Two gas hoses and a cable cross the inside of the cabinet below the stage and need something to hang from. Please bridge the gap; it is one piece per station, 30 a year.

Measure x from the cabinet's middle, and height from the underside of two existing sheet shelves, one at each side. Their inner edges are at x = ±246.4. Each has two captive M4 nuts at x = ±257, 8 mm to the front and rear of the crossing line, and screws come from below.

The lines run underneath: 6 mm hoses, tied at x = -225, -150, -75 and 0, and a 6.5 mm cable bundle, tied at 75, 150 and 225. Together they weigh about 0.1 kg. A circuit board hangs 25 mm above the shelves' underside. The lines must not sway when the station is rolled.

The span is 514 mm between screws. A flat strip of 1.52 mm aluminium would sag almost 2 mm under its own weight and shake with the lines, so I fold up both long edges to 10 mm. They point upward to leave the underside free for the lines, and end about 8.5 mm above the shelves' underside, well below the board.

The channel is 38 mm wide. Its folded edges stop at x = ±242, 4.4 mm short of the shelves. From there flat tabs 30 mm wide run on to ±266 and lie under the shelves, with two 4.5 mm holes each.

At each of the seven tie points, two slots of 7 x 3.5 mm leave a 4 mm bridge between them. A cable tie loops round the bridge, so no clips are needed.

5052 folds well and is anodised. Laser and press brake make it in two bends.

CAD program (CadQuery, mm):

```python
"""Stage tray. z = 0 is its own underside; the shelves' underside is at z = 1.52."""

import cadquery as cq

LIGHT = 1.52
CLEAR = {2.5: 2.9, 3: 3.4, 4: 4.5, 5: 5.5, 6: 6.6, 8: 9}
TRAY_L, TRAY_W, TRAY_H, TRAY_TAB = 532, 38, 10, 24
TIE_SLOT = (7, 3.5)
TIE_BRIDGE = 4

UPRIGHT = (True, True, False)
channel_l = TRAY_L - 2 * TRAY_TAB

# bent sheet with an inside radius of one thickness
inside = (
    cq.Workplane("XY", origin=(0, 0, LIGHT))
    .box(channel_l, TRAY_W - 2 * LIGHT, TRAY_H, centered=UPRIGHT)
    .edges("|X and <Z")
    .fillet(LIGHT)
)
channel = (
    cq.Workplane("XY")
    .box(channel_l, TRAY_W, TRAY_H, centered=UPRIGHT)
    .edges("|X and <Z")
    .fillet(2 * LIGHT)
    .cut(inside)
)

# floor with the screw tabs
floor = (
    cq.Workplane("XY")
    .box(TRAY_L, TRAY_W - 8, LIGHT, centered=UPRIGHT)
    .edges("|Z")
    .fillet(3)
)

part = (
    channel.union(floor)
    .faces("<Z")
    .workplane(origin=(0, 0, 0))
    .rarray(TRAY_L - 18, 16, 2, 2)
    .hole(CLEAR[4])
)

# the tie passes through two slots in the sheet
part = (
    part.faces("<Z")
    .workplane(origin=(0, 0, 0))
    .rarray(75, TIE_BRIDGE + TIE_SLOT[1], 7, 2)
    .slot2D(*TIE_SLOT)
    .cutThruAll()
)

result = part
```
